- One of two pins that position a tool on a robot's tool changer and carry the torque between them.
- Datum: the coupling face, on the pin's axis.
- Held in an aluminium block 25 mm thick: 6 mm through hole, with a recess 8.6 mm across and 1 mm deep at the face.
- Enters an 8 mm hardened bush in the tool plate, which is 15 mm thick.
- Must gather a bush that arrives up to 1 mm off centre.
- Side load 565 N, acting up to 2.5 mm above the face.
- A million couplings, in oil mist at up to 60 °C.
- 2,000 a year.

A million entries into a hard bush call for a hard, smooth pin that does not rust. I turn it from 420 stainless, harden it, and grind shank and nose.

The shank is 6.035 mm, a 0.035 mm press in the 6 mm hole, and 10 mm long. An 8 mm shoulder lands on the floor of the recess and sets the height.

The side load bends the shank at that shoulder: 565 × 3.5 / 21.6 = 92 MPa, low for this steel.

Only the first 2.5 mm above the face is a full 8 mm. That short land positions the tool; above it the pin tapers, so the bush cannot bind along its length. The taper meets a tip of 2.75 mm radius where the pin is 5.4 mm across. It therefore finds a bush up to 1.3 mm off centre. The pin ends 13 mm above the face, inside the tool plate.

The part in build123d (millimetres):

```python
"""Locating pin."""

from math import sqrt
from build123d import *

EDGE = 0.3                                   # depth of the shank's lead-in, on the radius
LEAD = 0.5                                   # half the length of the shank's lead-in
PIN_D = 8
PIN_H = 13
PIN_LAND = 2.5
PIN_TIP_R = 2.75
PIN_SEAT_DEPTH = 1
PIN_HOLE_D, PIN_PRESS, PIN_SHANK_L = 6, 0.035, 10


def pin_nose():
    """(diameter, z) where the pin's taper runs into its round tip."""
    centre = Vector(0, PIN_H - PIN_TIP_R)
    reach = Vector(PIN_D / 2, PIN_LAND) - centre
    along, across = PIN_TIP_R ** 2 / reach.length ** 2, PIN_TIP_R * sqrt(reach.length ** 2 - PIN_TIP_R ** 2) / reach.length ** 2
    touch = centre + reach * along + Vector(-reach.Y, reach.X) * across
    return 2 * touch.X, touch.Y


shank, end = (PIN_HOLE_D + PIN_PRESS) / 2, -PIN_SEAT_DEPTH - PIN_SHANK_L
nose_d, nose_z = pin_nose()
with BuildPart() as pin:
    with BuildSketch(Plane.XZ):
        with BuildLine():
            Polyline((0, PIN_H), (0, end), (shank - EDGE, end), (shank, end + 2 * LEAD), (shank, -PIN_SEAT_DEPTH),
                     (PIN_D / 2, -PIN_SEAT_DEPTH), (PIN_D / 2, PIN_LAND), (nose_d / 2, nose_z))
            RadiusArc((nose_d / 2, nose_z), (0, PIN_H), -PIN_TIP_R)
        make_face()
    revolve(axis=Axis.Z)

result = pin.part
```
